A crane lifter carries packs of steel sheet on shoes that go in under the pack's long sides. Design the shoe.

1. It is fixed under a side beam 172 mm wide, with walls 10 mm thick along both edges. Its top is level with the beam's underside.
2. The pack's side stops 35 mm in front of the beam's inner face. The shoe must support at least 80 mm of the pack, but timbers begin 150 mm inside the pack's edge.
3. The gap between floor and pack may be only 60 mm, the floor is uneven and the pack may sag.
4. Worst load: 37 kN close to the tip. Twice that must leave no set.
5. A 16 mm shaft runs along the beam, 80 mm behind the inner face and 20 mm below the underside. It must turn freely.
6. Eight per lifter, 96 a year.

With a 60 mm gap I allow the shoe 40 mm and keep 20 mm for the floor and the sag. It reaches 135 mm in front of the beam, so 100 mm lies under the pack, and it runs back under both walls, 307 mm in all.

The weakest place is at the beam's inner face: 37 kN x 127 mm = 4.7 kN m on a section 200 x 40 mm gives 88 MPa. Doubled, that is about half the yield of S355.

Bending falls toward the tip, so the underside can rise there by 16 degrees over the last 95 mm and ride over bumps. On top, the first 8 mm slope at 30 degrees to slip under a sagging sheet.

The blank is plasma cut from plate and its nose milled. A 20 mm hole gives the shaft 2 mm all round. It is drilled from both sides, since one drill would wander over 200 mm, and it lies at mid-thickness, where bending hardly strains the steel.

CAD program (CadQuery, mm):

```python
"""Shoe. The shaft along the beam passes freely through it.

x = 0 is the beam's inner face, with the pack toward -x. z = 0 is the shoe's underside, 40 below the beam's.
"""

import math
import cadquery as cq

SHOE_TIP = -135
SIDE_W = 172
FOOT_T = 40
SHOE_TAPER = -40
SHOE_ANGLE = 16
SHOE_W = 200
LEAD_IN, LEAD_IN_ANGLE = 8, 30  # on top of the tip, for a pack that sags
LEVER_PIVOT = (80, 20)
LEVER_SHAFT_D = 16


def foot_blank(heel, width):
    return (
        cq.Workplane("XY", origin=(SHOE_TIP, 0, 0))
        .box(heel - SHOE_TIP, width, FOOT_T, centered=(False, True, False))
        .edges("|Z")
        .fillet(8)
    )


def tapered_foot(heel, width):
    rise, drop = (SHOE_TAPER - SHOE_TIP) * math.tan(math.radians(SHOE_ANGLE)), LEAD_IN * math.tan(math.radians(LEAD_IN_ANGLE))
    taper = (
        cq.Workplane("XZ")
        .polyline([(SHOE_TIP, 0), (SHOE_TAPER, 0), (SHOE_TIP, rise)])
        .close()
        .extrude(width, both=True)
    )
    lead_in = (
        cq.Workplane("XZ")
        .polyline([(SHOE_TIP, FOOT_T), (SHOE_TIP + LEAD_IN, FOOT_T), (SHOE_TIP, FOOT_T - drop)])
        .close()
        .extrude(width, both=True)
    )
    return foot_blank(heel, width).cut(taper).cut(lead_in)


part = tapered_foot(SIDE_W, SHOE_W)
for side in ("<Y", ">Y"):
    part = (
        part.faces(side)
        .workplane(origin=(LEVER_PIVOT[0], 0, LEVER_PIVOT[1]))
        .hole(LEVER_SHAFT_D + 4, SHOE_W / 2, clean=False)
    )

result = part
```
